Two of these contacts, one above the other, take charging current into a delivery robot: 8 A at 29 V. They lie on the flat face of a plastic block with their centre lines 24 mm apart. A sprung, domed pin of the dock presses on each; it may land up to 25 mm to either side of the middle and 4 mm above or below the centre line. Current arrives from behind through one of two brass sleeves of 4.3 mm bore, 30 mm to either side of the middle. Screw wells in the block begin 46.8 mm from the middle. People can touch the contacts, and they get wiped with disinfectant. Yearly need: 2,000.

The pin needs a clean flat target 50 mm long and 8 mm high. A piece of 12 × 6 mm brass bar gives it: with its edges rounded by 1 mm, 10 mm of height stays flat. Two bars at 24 mm pitch keep 12 mm of air between them.

I tap M4 right through at the two sleeves, so screws from behind hold the bar, and one of them brings in the current. The holes leave 56 mm of unbroken face between them, and the pin never rides over a thread. The length of 84 mm ends 4.8 mm short of the block's screw wells.

I round the edges of both sawn ends by 1 mm too, before plating. Left sharp, they would stand 6 mm proud of the block where people touch and wipe them.

C360 saws and taps easily. Nickel plating keeps the face from tarnishing under disinfectant. At 8 A through 72 mm² the bar stays cool.

CAD program (build123d, mm):

```python
"""Contact bar, lying on its back: x runs along it, y across its height, and the dock's pin presses on the face at z = 6."""

from math import atan2, cos, radians, tan
from build123d import *

SIDES = (1, -1)
BAR_L = 84
BAR_H = 12
BAR_T = 6
BAR_SCREW_X = 30
UP = (0, 0, 1)


def level(z):
    return Plane.XY.offset(z)


def side_plane(x):
    return Plane.YZ.offset(x)


def slope(angle):
    return tan(radians(angle))


def oblong(u0, u1, v0, v1, r=0):
    return [(u0, v0, r), (u1, v0, r), (u1, v1, r), (u0, v1, r)]


def outline(corners, inset=0):
    """The face inside rounded corners, with every side moved in by inset."""
    points, runs = [Vector(u, v) for u, v, _ in corners], []
    for k, point in enumerate(points):
        come, go = (point - points[k - 1]).normalized(), (points[(k + 1) % len(points)] - point).normalized()
        turn = atan2(come.cross(go).Z, come.dot(go))
        point = point + Vector(UP).cross(come + go) * (inset / (1 + come.dot(go)))
        r = corners[k][2] and max(corners[k][2] - (inset if turn > 0 else -inset), 0.5)
        leg = r * abs(tan(turn / 2))
        runs.append((point - come * leg, point + (go - come).normalized() * r * (1 / cos(turn / 2) - 1), point + go * leg, r))
    edges = []
    for k, (start, middle, end, r) in enumerate(runs):
        if (start - runs[k - 1][2]).length > 1e-5:
            edges.append(Edge.make_line(runs[k - 1][2], start))
        if r:
            edges.append(Edge.make_three_point_arc(start, middle, end))
    return Face(Wire(edges))


def pad(corners, plane, depth, draft=0, inset=0):
    """An outline extruded from a plane; with draft it narrows on its way."""
    with BuildPart() as part:
        if draft:
            loft([plane * outline(corners, inset), plane.offset(depth) * outline(corners, inset + abs(depth) * slope(draft))], ruled=True)
        else:
            extrude(plane * outline(corners, inset), depth, dir=plane.z_dir)
    return part.part


def pins(plane, places, d, depth, draft=0):
    """Round bosses or holes from a plane; with draft they widen on their way."""
    way, far = plane.z_dir * (1 if depth > 0 else -1), d / 2 + abs(depth) * slope(draft)
    seats = [Plane(plane.from_local_coords(place), z_dir=way) for place in places]
    return [Solid.make_cone(d / 2, far, abs(depth), seat) if draft else Solid.make_cylinder(d / 2, abs(depth), seat) for seat in seats]


def drill(plane, places, d, depth):
    add(pins(plane, places, d, depth), mode=Mode.SUBTRACT)


with BuildPart() as part:
    add(pad(oblong(-BAR_H / 2, BAR_H / 2, 0, BAR_T), side_plane(-BAR_L / 2), BAR_L))
    fillet(part.edges(), 1)  # the sawn ends too, where people touch and wipe them
    drill(level(0), [(s * BAR_SCREW_X, 0) for s in SIDES], 4, BAR_T)

result = part.part
```
